A plug-in power module must lock itself into its cage and come free under one thumb. Design the spring catch; we need 20,000 a year.

Zero is the module's front face and the upper side of its lower wall. That wall is free for fixing to 55 mm back, and supports the catch just behind the face. It has an opening for the catch, 12 mm wide and 10 to 21.3 mm back. The cage's floor lies 1.8 to 2.7 mm below zero. It has two slots, 2.2 mm wide, 4.4 mm either side of the middle and 11 to 20.3 mm back. The module can sit 0.3 mm higher or lower than this.

The catch leaves the module through a 17 mm wide opening, under the mains inlet's flange, which is 4.3 mm above zero and stands 3 mm out. A thumb piece, 16 mm wide, will sit 11 to 23 mm in front of the face, about 4.8 mm above zero.

It must hold against a 100 N pull and release with 15 N at most.

Spring, catch and lever can be one strip. I stamp it from 0.8 mm 420 stainless and harden it to 50 HRC. It is 16 mm wide and riveted 46 mm back, which leaves a long free end: 63 mm to the thumb, or about 0.6 mm/N. The catch clears the floor at 4 mm, so some 7 N. The inlet's flange then stops it before it is overbent.

Two barbs fold down into the slots. Their front shoulders are square, and their rear edges ramp at 13° to ride over the cage's lip. A pull acts 2.7 mm below the leaf and presses it down, not out. 100 N gives 270 Nmm, or about 450 MPa in the 5.6 mm strip between the barbs' reliefs.

A 0.3 mm pip near the face preloads the leaf, so it does not rattle. A 4.4 mm step lifts the tongue to the thumb's height, and a 3 mm hole in it keys the thumb piece. Bends have a 1.2 mm radius, for hard steel.

CAD program (CadQuery, mm):

```python
"""Latch leaf. Leaf spring with two ramped barbs that drop into the cage's floor.

y = 0 is the module's front face, and y runs back. z = 0 is the underside of the cage's floor,
2.73 mm below the brief's zero, which is WALL_TOP here.
"""

import cadquery as cq

T = 0.91
CASE_T = 0.76
M3 = 3
H = 82
PEG_D = 3
CATCH_X = 4.4
CATCH_Y = (11, 20.3)
PLAY = 0.3
LOW = T + PLAY
WALL_TOP = LOW + 2 * CASE_T
LEAF_T, LEAF_W, LEAF_STEP, LEAF_RISE, LEAF_R, TONGUE_W = 0.8, 16, -9.6, 4.4, 1.2, 9
LEAF_END = 51
RIVET_X = 3.5
RIVET_Y = 46
BARB_Y = (CATCH_Y[0] + 0.7, CATCH_Y[1] - 0.5)
BARB_TIP = 0
RAMP_TOP = 1.5
PIP_AT, PRELOAD = (0, 1.8, WALL_TOP), 0.3
CAP_Y = (-23, -11.3)


def block(xs, ys, zs):
    """A box between three pairs of limits."""
    size = [abs(b - a) for a, b in (xs, ys, zs)]
    return cq.Workplane("XY").box(*size).translate(tuple(sum(pair) / 2 for pair in (xs, ys, zs)))


def bend(sheet, point, r):
    """Round the edge of a sheet whose middle is at the point."""
    return sheet.edges(cq.selectors.NearestToPointSelector(point)).fillet(r)


t = LEAF_T
bottom, top = WALL_TOP, WALL_TOP + t
front, back = LEAF_STEP - t / 2, LEAF_STEP + t / 2

leaf = (
    cq.Workplane("YZ")
    .polyline([
        (LEAF_END, bottom),
        (front, bottom),
        (front, bottom + LEAF_RISE),
        (CAP_Y[0], bottom + LEAF_RISE),
        (CAP_Y[0], top + LEAF_RISE),
        (back, top + LEAF_RISE),
        (back, top),
        (LEAF_END, top),
    ])
    .close()
    .extrude(LEAF_W / 2, both=True)
)
leaf = bend(leaf, (0, front, bottom), LEAF_R + t)
leaf = bend(leaf, (0, back, top), LEAF_R)
leaf = bend(leaf, (0, front, bottom + LEAF_RISE), LEAF_R)
leaf = bend(leaf, (0, back, top + LEAF_RISE), LEAF_R + t)

for side in (-1, 1):
    leaf = leaf.cut(block((side * TONGUE_W / 2, side * LEAF_W), (CAP_Y[0], CAP_Y[1] - 2), (0, H)))
    leaf = leaf.cut(block((side * (CATCH_X - t / 2 - LEAF_R), side * LEAF_W), (BARB_Y[0] - 1.2, BARB_Y[1] + 1.2), (0, H)))

inside, outside = CATCH_X - t / 2, CATCH_X + t / 2
barb = (
    cq.Workplane("XZ", origin=(0, BARB_Y[1], 0))
    .polyline([
        (2, bottom),
        (inside, bottom),
        (inside, BARB_TIP),
        (outside, BARB_TIP),
        (outside, top),
        (2, top),
    ])
    .close()
    .extrude(BARB_Y[1] - BARB_Y[0])
)
barb = bend(barb, (inside, sum(BARB_Y) / 2, bottom), LEAF_R)
barb = bend(barb, (outside, sum(BARB_Y) / 2, top), LEAF_R + t)

ramp = (
    cq.Workplane("YZ")
    .polyline([(BARB_Y[0] + 1.7, BARB_TIP), (BARB_Y[1], BARB_TIP), (BARB_Y[1], RAMP_TOP)])
    .close()
    .extrude(LEAF_W, both=True)
)
barb = barb.cut(ramp)
leaf = leaf.union(barb).union(barb.mirror("YZ"))

# a half-shear; the leaf is drawn unbent, so the pip overlaps the module's lower wall by as much as it preloads the leaf
pip = cq.Workplane("XY", origin=PIP_AT).circle(PEG_D / 2).extrude(-PRELOAD)
leaf = leaf.union(pip).cut(pip.translate((0, 0, t)))

rivets = (
    cq.Workplane("XY")
    .pushPoints([(-RIVET_X, RIVET_Y), (RIVET_X, RIVET_Y)])
    .circle((M3 + 0.1) / 2)
    .extrude(H)
)
key = cq.Workplane("XY").center(0, sum(CAP_Y) / 2).circle(3 / 2).extrude(H)  # keys the cap

result = leaf.cut(rivets).cut(key)
```
